Our bench-top jar turntable stands on four rods, which the customer screws out when the conveyor is low. Please design the piece at the top of each rod. It closes the rod's tube for good and screws into the machine.

The tube is stainless 304, 25 mm outside with a 1.2 mm wall. In the machine sits a bush, also of stainless 304, with a through thread M12 x 1.75, 17 mm long, and a flat lower face 25 mm across. Take that face as datum: the rod must stop on it and stand square, the tube starts 13 mm below it, and the bench is up to 240 mm below it.

One leg takes up to 300 N downward and 10 N sideways at the bench. The customer has an ordinary open spanner. Spills and a daily wipe with detergent reach the part. We need 1,200 a year.

The rod has to stand straight and still come off with a spanner. So the M12 stud has a shoulder, and both are cut in one chucking, which keeps them square to each other. A relief, 9.4 mm in diameter and 4 mm long, lets the shoulder close on the bush before the thread runs out. It is also the weakest section: 10 N × 240 mm on a modulus of 81.5 mm³ gives 29 MPa, even without the shoulder's help.

The stud is 17 mm long and ends level with the bush. Below the shoulder, a 22.4 mm spigot, 8 mm long, centres the tube's 22.6 mm bore for welding. The collar is 25 mm, flush with the tube.

Two flats, 21.8 mm apart, take a 22 mm spanner. They stop 3 mm short of the tube, so the weld runs on a full round edge. I turn it from stainless 304, which welds to the tube and stands the detergent. But the bush is 304 too, and two such threads, tightened dry, can gall and seize, so that the rod no longer comes off. So I have the thread coated with anti-seize paste for stainless steel before it first goes in. The customer must renew the paste each time the rod is refitted, and the machine's manual has to say so.

CAD program (build123d, mm):

```python
"""Stud end. The upper end of an extension rod; its shoulder lies on z = 0."""

import math
from build123d import *

ROD_D = 25
SPIGOT_D = 22.4
ROD_HEAD_H, ROD_SPIGOT_L, ROD_FLATS, ROD_FLATS_L = 13, 8, 22, 10  # of the stud ends, with flats for a 22 mm spanner
ROD_STUD_L, ROD_RELIEF_D, ROD_RELIEF_L = 17, 9.4, 4  # M12, relief to DIN 76; anti-seize paste on the thread at each fitting
FLATS_PLAY = 0.2  # in the spanner
EDGE = 0.5
DOWN = (Align.CENTER, Align.CENTER, Align.MAX)


def corners_at(sketch, *points):
    return [v for v in sketch.vertices() if any(math.dist((v.X, v.Y), p) < 0.001 for p in points)]


spigot, collar, relief, thread, low = SPIGOT_D / 2, ROD_D / 2, ROD_RELIEF_D / 2, 12 / 2, -ROD_HEAD_H - ROD_SPIGOT_L
with BuildPart() as end:
    with BuildSketch(Plane.XZ) as section:
        Polygon(
            (0, low), (spigot, low), (spigot, -ROD_HEAD_H), (collar, -ROD_HEAD_H), (collar, 0), (relief, 0),
            (relief, ROD_RELIEF_L), (thread, ROD_RELIEF_L + thread - relief), (thread, ROD_STUD_L), (0, ROD_STUD_L), align=None,
        )
        chamfer(corners_at(section, (spigot, low), (collar, 0)), EDGE)
        chamfer(corners_at(section, (thread, ROD_STUD_L)), thread - relief)
    revolve(axis=Axis.Z)
    with GridLocations(0, ROD_FLATS - FLATS_PLAY + ROD_D, 1, 2):
        Box(ROD_D, ROD_D, ROD_FLATS_L, align=DOWN, mode=Mode.SUBTRACT)

result = end.part
```
